- Carries a slide's table out sideways, through the gap between base and cover.
- Datum (mm): table centre, plate underside; y positive away from the motor.
- Nut housing below: 47 wide, M5 on 38 x 30, two 4 mm dowels at x ±10, y 15.
- Spacers above: x 36 to 47.5 each side, 92 long, with M5 on 84 x 81 and 84 x 43.
- Cover edges hang to 5 above the datum; base walls end 3 below it.
- Fixed parts inside x ±27.5 come as near as y 24 at the far end. The nut's flange fills y −41.5 to −31.5 and rises 2.6 above the datum.
- Sensor flag: M3 at x 11, y ±7.
- Load: 343 N down, shared by both sides. In a crash, about 650 N along y. Keep it light.
- 300 a year.

The gap sets the thickness: 3 mm leaves 2 under the cover's edges. The plate is laser-cut from 6061-T6 for low weight, then anodised.

It is 95 x 92, with a bay 57 wide and 25 deep cut into each end. The bays clear the fixed parts by 1 at the sides and make room for the nut's flange. What remains is an H with a 42 long bridge.

The bridge bends at the housing's edge: 172 N × 18.5 / (42 × 3² / 6) = 50 MPa. With the whole load on one side it is 100, still safe. A tall load also twists it in a crash; that needs a test.

The dowel holes are reamed to 4.03 on the mill, with a lead-in below, so the table goes back to the same place after service. The screw holes are 5.5. The flag's M3 threads go straight into the plate.

CAD program (FreeCAD, mm):

```python
"""Lower plate."""

import FreeCAD as App
import Part
from FreeCAD import Vector

CLEAR = {3: 3.4, 4: 4.5, 5: 5.5, 6: 6.6}  # clearance holes
TABLE_W, TABLE_L, TABLE_CHAMFER = 95, 92, 3
LOWER_T = 3
HOLE_SPAN, PAYLOAD_PITCH, STACK_PITCH = 84, 81, 43
BAY_W, BAY_L, BAY_R = 57, 25, 4  # cut out of each end of the lower plate, to pass the fixed parts at the far end and the nut's flange at the other
RUNNER_HOLES = (38, 30)
DOWEL_SPAN = 20
DOWEL_SLIP_D = 4.03
DOWEL_MOUTH = 4.6
FLAG_X = 11
FLAG_SCREWS = (-7, 7)


def table_outline():
    """What the plates of the stack share: the outline, the payload's M5 holes and the stack's own."""
    x, y, c = TABLE_W / 2, TABLE_L / 2, TABLE_CHAMFER
    points = [
        (c - x, -y), (x - c, -y), (x, c - y), (x, y - c),
        (x - c, y), (c - x, y), (-x, y - c), (-x, c - y),
    ]
    wires = [Part.makePolygon([Vector(px, py, 0) for px, py in points + points[:1]])]
    for pitch in (PAYLOAD_PITCH, STACK_PITCH):
        for sx in (-1, 1):
            for sy in (-1, 1):
                centre = Vector(sx * HOLE_SPAN / 2, sy * pitch / 2, 0)
                wires.append(Part.Wire(Part.makeCircle(CLEAR[5] / 2, centre)))
    return Part.makeFace(wires, "Part::FaceMakerBullseye")


def hole(d, x, y):
    return Part.makeCylinder(d / 2, LOWER_T, Vector(x, y, 0))


plate = table_outline().extrude(Vector(0, 0, LOWER_T))

bay = Part.makeBox(BAY_W, 2 * BAY_L, LOWER_T, Vector(-BAY_W / 2, -BAY_L, 0))
bay = bay.makeFillet(BAY_R, [e for e in bay.Edges if abs(e.Length - LOWER_T) < 1e-6])
for y in (-TABLE_L / 2, TABLE_L / 2):
    plate = plate.cut(bay.translated(Vector(0, y, 0)))

for x in (-RUNNER_HOLES[0] / 2, RUNNER_HOLES[0] / 2):
    for y in (-RUNNER_HOLES[1] / 2, RUNNER_HOLES[1] / 2):
        plate = plate.cut(hole(CLEAR[5], x, y))

mouth_depth = (DOWEL_MOUTH - DOWEL_SLIP_D) / 2
for x in (-DOWEL_SPAN / 2, DOWEL_SPAN / 2):
    y = RUNNER_HOLES[1] / 2
    plate = plate.cut(hole(DOWEL_SLIP_D, x, y))
    plate = plate.cut(Part.makeCone(DOWEL_MOUTH / 2, DOWEL_SLIP_D / 2, mouth_depth, Vector(x, y, 0)))

for y in FLAG_SCREWS:
    plate = plate.cut(hole(3, FLAG_X, y))

result = plate
Part.show(result)
```
